The bed of a milling router has a square steel tube along each side. Chips that drift off the bed's top must be led out past the tube's outer wall, not down along it.

- One ledge per side, along the tube's full 2,380 mm.
- The tube is 200 mm square, with 16 mm corner radii.
- The ledge's top face lies 2 mm above the tube's top and reaches at least 40 mm out from its outer wall.
- Moving parts pass 40 mm above the tube's top.
- A hand may press on the outer edge with 100 N.
- Chips, dust and workshop air.
- 40 a year.

This is a long, straight, lightly loaded edge, so one bend in 3 mm S235 sheet does it: laser-cut, bent, welded to the bed and coated with it.

The ledge is 50 mm wide. If 100 N on its edge is carried by a 100 mm strip, the root sees 100 x 47 / (100 x 3² / 6) = 31 MPa.

The other leg hangs 62 mm down the tube's side. The tube's rounded corner gives it nothing to lie on. Below the corner about 44 mm of the leg rests flat on the wall, which locates it and gives the weld a straight edge. The piece runs the full 2,380 mm, so it has no joint along its length for chips to catch on. Between the leg and the tube's rounded corner lies a groove, 16 mm wide at the tube's top and 16 mm deep; left open, it would catch the chips before they reach the ledge. So once the bed is coated, the groove is filled along its full length with polyurethane sealant, about 0.17 litre a side, smoothed off from the tube's top up to the ledge. It has no holes, and the same piece turned round fits the other side.

The model, in build123d:

```python
"""Bed lip. y = 0 is the tube's outer wall; z = 0 is the ledge's top face, 2 mm above the tube's top."""
# The groove between the leg and the tube's rounded corner is filled with sealant once the bed is coated.

from build123d import *

BED_LENGTH = 2380
LIP_WIDTH, LIP_HEIGHT = 50, 62
TRAY_SHEET = 3


def span(size, middle=0):
    return middle - size / 2, middle + size / 2


def folded(line, t, r=None):
    """Section of a sheet that lies on the left of the line, bent with the inside radius r."""
    line, r = [Vector(p) for p in line], r or t
    ways = [(b - a).normalized() for a, b in zip(line, line[1:])]
    lefts = [Vector(-w.Y, w.X) for w in (ways[0], *ways, ways[-1])]
    other = [p + (a + b) * (t / (1 + a.dot(b))) for p, a, b in zip(line, lefts, lefts[1:])]
    with BuildSketch() as section:
        Polygon(*line, *reversed(other), align=None)
        for p, q, a, b in zip(line[1:], other[1:], ways, ways[1:]):
            inner, outer = (q, p) if a.cross(b).Z > 0 else (p, q)
            fillet(section.vertices().sort_by_distance(inner)[0], r)
            fillet(section.vertices().sort_by_distance(outer)[0], r + t)
    return section.sketch


def fold(plane, line, t, reach, r=None):
    """Adds a folded sheet: its section lies on the plane, and it reaches from, to along the plane's normal."""
    extrude(plane.offset(reach[0]) * folded(line, t, r), amount=reach[1] - reach[0], dir=plane.z_dir)


with BuildPart() as p:
    fold(Plane.YZ, [(LIP_WIDTH, 0), (0, 0), (0, -LIP_HEIGHT)], TRAY_SHEET, span(BED_LENGTH))

result = p.part
```
